Students fly a small six-rotor aircraft by sight as well as by camera. Its top cover protects the electronics and shows which way the craft points.

Datum: centre line, head toward +y, mm.
- Rests on five posts with M2.5 threads at (±20.5, 62), (±31.5, 26) and (0, −86).
- Covers a camera mount 33 wide at y = 52 and a flight controller about 36 square at (0, −10).
- A straight 1.5 mm hex key must pass outside it to screws at (±37.5, 32.5), (±39, 14.5) and (±34.5, −23.9).
- Bears a 20 N knock.
- Head and tail must look different from a distance, against dark decks.
- Dry use; 1,500 a year at low cost.

The shape itself can show the heading, so the outline has two horns at the head, swept sides and a pointed tail. White paint sets it off against the dark decks.

It is routed from 1.5 mm phenolic laminate, which is cheap and needs no tool for a free outline. The plate measures about 81 × 160 mm. Its sides draw in beside the key positions; the closest, at (±34.5, −23.9), lies about 1.9 mm outside the edge, and the key needs less than 1 mm from its axis.

Five 2.7 mm holes take the post screws. Narrow vein-shaped slots lighten the plate, and their ends are rounded to 0.55 mm so that a 1 mm cutter can make them.

The knock is to be tested, since the sides overhang the posts.

The part in CadQuery (millimetres):

```python
"""Wing plate."""

import math
import cadquery as cq

SHEET_T = 1.5  # thickness of the plate
SCREW_FREE = 2.7
ROUND = "round"
HEAD_POSTS = [(-20.5, 62), (-31.5, 26)]
TAIL_POST = (0, -86)
WING_NOSE = (0, 64.5, 40)
WING_SIDE = [(-21, 67, 5), (-27.5, 64.3, 3), (-40, 69.5, 0.7, ROUND), (-33.3, 55.3, 1), (-39.8, 42.5, 1), (-34.7, 32, 3), (-36.3, 25, 3), (-32, 21, 4),
             (-40, -6.5, 1), (-31.6, -25, 60), (-26, -60, 70), (-14, -80.5, 40)]
SHEET_TIP = (0, -91.5, 7)
VEIN_R = 0.55  # the points of the veins take a 1 mm cutter
VEINS = [
    [(-28.3, 55.5, VEIN_R, ROUND), (-34.3, 43.5, 2), (-32.7, 38, VEIN_R, ROUND), (-31.9, 44, 3)],
    [(-24.8, 47, VEIN_R, ROUND), (-30.2, 35.5, 2), (-29, 31, VEIN_R, ROUND), (-28.1, 35.5, 3)],
    [(-21.4, 37, VEIN_R, ROUND), (-27.8, 23.5, 2), (-26.2, 17.3, VEIN_R, ROUND), (-25.2, 24, 3)],
    [(-11, -15, VEIN_R, ROUND), (-15.3, -26.5, VEIN_R, ROUND), (-11.5, -23.5, -0.3, ROUND), (-3.4, -65, VEIN_R, ROUND)],
    [(-12, -42.3, VEIN_R, ROUND), (-14, -50, VEIN_R, ROUND), (-11.6, -49.7, -0.3, ROUND), (-3.7, -77.5, VEIN_R, ROUND)],
]


def both_sides(points):
    """Places on the left, and their twins on the right."""
    return [(side * p[0], *p[1:]) for p in points for side in (1, -1)]


def mirrored(nodes):
    return [(-x, *rest) for x, *rest in reversed(nodes)]


def outline(nodes):
    """A wire of straight lines and tangent arcs through a list of corners and circles."""
    centres = [cq.Vector(*n[:2]) for n in nodes]
    radii = [n[2] if ROUND in n else 0 for n in nodes]
    runs = []  # the straight from each node to the next: start, end, direction
    for a, b, ra, rb in zip(centres, centres[1:] + centres[:1], radii, radii[1:] + radii[:1]):
        lean = math.asin(max(-1, min(1, round((ra - rb) / (b - a).Length, 12))))
        heading = math.atan2(b.y - a.y, b.x - a.x) + lean
        way = cq.Vector(math.cos(heading), math.sin(heading))
        out = cq.Vector(way.y, -way.x)
        runs.append((a + out * ra, b + out * rb, way))
    bends = []  # the arc at each node: start, end, direction at the start
    for node, (_, arrive, way_in), (leave, _, way_out) in zip(nodes, runs[-1:] + runs, runs):
        back = 0 if ROUND in node else node[2] * math.tan(way_in.getAngle(way_out) / 2)
        bends.append((arrive - way_in * back, leave + way_out * back, way_in))
    edges = []
    for node, (start, end, way), (onward, _, way_on) in zip(nodes, bends, bends[1:] + bends[:1]):
        if (onward - end).dot(way_on) < -1e-5:
            raise ValueError(f"the radii after {node} overlap")
        if (end - start).Length > 1e-5:
            edges.append(cq.Edge.makeTangentArc(start, way, end))
        if (onward - end).Length > 1e-5:
            edges.append(cq.Edge.makeLine(end, onward))
    return cq.Wire.assembleEdges(edges)


POSTS = both_sides(HEAD_POSTS) + [TAIL_POST]


def make_plate(edge, openings, holes, thickness):
    """holes: the places of each diameter."""
    plate = cq.Workplane("XY").newObject([edge, *openings]).toPending().extrude(thickness)
    for diameter, places in holes.items():
        plate = plate.pushPoints(places).circle(diameter / 2).cutThruAll()
    return plate


def wing_plate_shape():
    veins = [outline(nodes) for vein in VEINS for nodes in (vein, mirrored(vein))]
    return outline([WING_NOSE, *WING_SIDE, SHEET_TIP, *mirrored(WING_SIDE)]), veins, {SCREW_FREE: POSTS}


result = make_plate(*wing_plate_shape(), SHEET_T)
```
